A small camera pod swings 135° each way between two cheeks. One side is driven; this part is the pivot on the other side, and the pod's wires, a bundle 2.4 mm thick, go through it.

From the pod's middle plane outward:

- pod wall from 17.5 to 24, with a reamed 9 mm hole
- an O-ring of 10 mm bore at about 26, in a 12.5 mm seat
- a 6800 bearing (10 x 19 x 5) from 27 to 32, already fixed in the cheek; its inner ring is 12.9 across
- a stop collar 3 mm thick with a 10 mm bore, from 33 outward
- a cover at 41

The part goes in from outside, through the bearing. The pod needs 0.1 mm of end play. The end stops load the collar with 0.4 N m. It works in water at 1 bar; 30 a year.

Since it enters through the bearing, the diameters step down toward the pod: 10 in the bearing, 9 in the pod's wall. The step at 24 mm stops it against the pod.

A 5.5 mm bore leaves the 2.4 mm bundle room to twist. Its outer mouth has a 1 mm chamfer, because the wires bend there. The thinnest wall is 1.8 mm, and 0.4 N m puts only about 3 MPa of shear on it.

The shank is 0.04 mm oversize in the pod, and the outer end as much in the stop collar, so both hold by their press. Between them a 12.6 mm flange starts at 32.1. It faces the bearing's inner ring alone and stands 0.1 mm off it. The journal between the step and the flange is 9.98 to 9.99 mm, so that it slides in the ring and the 0.1 mm is free at this end. At 10.01 mm it would grip the 10 mm bore: the gap would then give no end play, and pressing the part in would push on the balls. The driven side's pivot does have a 10.01 mm journal, and until that comes down its bearing still holds the pod endways. I ask its designer for 9.98 to 9.99 mm there too.

It is turned from 303 and drilled through. Stainless keeps the O-ring's track smooth in water.

The model, in CadQuery:

```python
"""Trunnion."""

from math import dist
import cadquery as cq

LEAD = 0.5  # lead-in chamfer
SMALL_PRESS = 0.04  # on a shaft of 10 or so that carries torque
RING_SLIDE = 0.015  # the journal is 9.98 to 9.99, and slides in the bearing's inner ring
CHEEK_OUT = 32
PULLEY_Y = (33, 38)
PAN_FLOAT = 0.1
POD_HALF = 24
POD_ROOM = (36, 35)
TRUNNION_D, TRUNNION_SEAT = 10, 9
TRUNNION_SHANK = [(TRUNNION_SEAT + SMALL_PRESS, POD_ROOM[1] / 2, LEAD), (TRUNNION_SEAT + SMALL_PRESS, POD_HALF), (TRUNNION_D - RING_SLIDE, POD_HALF, 0.2)]
TRUNNION = [(5.5, POD_ROOM[1] / 2, LEAD), *TRUNNION_SHANK, (TRUNNION_D - RING_SLIDE, CHEEK_OUT + PAN_FLOAT), (12.6, CHEEK_OUT + PAN_FLOAT), (12.6, PULLEY_Y[0]),
            (TRUNNION_D + SMALL_PRESS, PULLEY_Y[0]), (TRUNNION_D + SMALL_PRESS, PULLEY_Y[0] + 3, 0.3), (5.5, PULLEY_Y[0] + 3, 1)]


def corners(profile):
    """A turned outline of (diameter, z, chamfer) as (radius, z) points, with its chamfers cut."""
    points, out = [(p[0] / 2, p[1]) for p in profile], []
    for k, (p, given) in enumerate(zip(points, profile)):
        if len(given) == 2:
            out.append(p)
            continue
        for q in (points[k - 1], points[(k + 1) % len(points)]):
            out.append(tuple(a + (b - a) * given[2] / dist(p, q) for a, b in zip(p, q)))
    return out


def turn(profile):
    """Revolves a turned outline about Z."""
    return cq.Workplane("XZ").polyline(corners(profile)).close().revolve(360, (0, 0, 0), (0, 1, 0))


result = turn(TRUNNION)
```
